In a rack power shelf, one conductor joins the earthed return bar to the site's earth terminal and collects the earth wires. Datum: middle of the shelf's lower front edge; x right, y back, z up; mm.

- Return bar: a tongue 18 wide, top face z 111.6, with an M6 thread at (-95,104).
- Site terminal: an M6 stud, fixed in this part, leaves through the front plate at x -206.5, z 99. The plate's rear face is y 1.2; its lower bend reaches up to z 91.
- Three ring terminals M6, for 16 mm2 wire, fitted from above at x -120, -160 and -195, y 104.
- Mains gear fills x -195 to -113 ahead of y 69, above z 132. Its bracket fills x -177 to -131 ahead of y 93. The case wall is at x -219.8.
- It must carry a fault at least as well as the 16 mm2 wires, everywhere along its length.
- The shelf is built 1,500 times a year.

The bracket blocks the straight way, so the bar is an L. One arm runs back along the case wall, 16 wide. The other crosses behind the bracket, 18 wide, from y 95.

Copper 3 mm thick gives 48 mm2 in the narrow arm. The holes decide: beside the terminal's stud (16 - 6) x 3 = 30 mm2 remain, and at the joint with the return bar (18 - 7.5) x 3 = 31.5 mm2. Both are nearly twice the wire's section.

The front end folds down flat against the plate and stops at z 91, just clear of the plate's bend. Four 6 mm holes take pressed-in studs: the site terminal and the three for the wires. They stay put while a nut is tightened from one side. The joint's hole is 7.5 for an M6 bolt, which takes up tolerance between the two bars.

The bar is laser-cut, bent once and tinned to keep its joints sound.

The part in CadQuery (millimetres):

```python
"""Earth busbar."""

import cadquery as cq

SHEET = 1.2
BEND = 2 * SHEET
BAY_H = 42.5
ROW_Z = [SHEET, SHEET + BAY_H + SHEET]
DECK_Z = ROW_Z[1] + BAY_H + SHEET  # top of the upper deck
BAR_T = 3
BLADE_Y = 78
BAR_HOLE = 7.5
LOW_POST = 20
RETURN_Z = DECK_Z + LOW_POST
POST_Y = (104, 128)
EARTH = (-206.5, 0, 99)
EARTH_W, EARTH_ARM_W, EARTH_Z, EARTH_LAP = 18, 16, RETURN_Z + BAR_T, -95
EARTH_LUGS = [(x, POST_Y[0]) for x in (-120, -160, -195)]  # inlet, backplane, surge protector
LAP_BOLT = (EARTH_LAP, POST_Y[0])


def about(middle, size):
    return middle - size / 2, middle + size / 2


level, across, rear = (EARTH_Z, EARTH_Z + BAR_T), about(EARTH[0], EARTH_ARM_W), about(POST_Y[0], EARTH_W)

# Arm running forward, with its square bend and the leg down to the terminal
arm = (
    cq.Workplane("YZ", origin=(across[0], 0, 0))
    .moveTo(rear[1], level[1])
    .lineTo(SHEET + 2 * BAR_T, level[1])
    .tangentArcPoint((SHEET, level[1] - 2 * BAR_T), relative=False)
    .lineTo(SHEET, DECK_Z + BEND)
    .lineTo(SHEET + BAR_T, DECK_Z + BEND)
    .lineTo(SHEET + BAR_T, level[1] - 2 * BAR_T)
    .tangentArcPoint((SHEET + 2 * BAR_T, level[0]), relative=False)
    .lineTo(rear[1], level[0])
    .close()
    .extrude(EARTH_ARM_W)
)

# Arm that crosses behind the bracket to the return bar
bar = arm.union(
    cq.Workplane("XY", origin=(across[0], rear[0], level[0]))
    .box(EARTH_LAP + EARTH_W / 2 - across[0], EARTH_W, BAR_T, centered=False)
)
bar = bar.edges("|Z").filter(lambda e: e.Center().y > BLADE_Y).fillet(BAR_T)

# Terminal, lug and lap bolt holes
bar = bar.faces("<Y").workplane(origin=EARTH).hole(6, BAR_T)
bar = bar.faces(">Z").workplane(origin=(0, 0, 0)).pushPoints(EARTH_LUGS).hole(6, BAR_T)
bar = bar.faces(">Z").workplane(origin=(0, 0, 0)).pushPoints([LAP_BOLT]).hole(BAR_HOLE, BAR_T)

result = bar
```
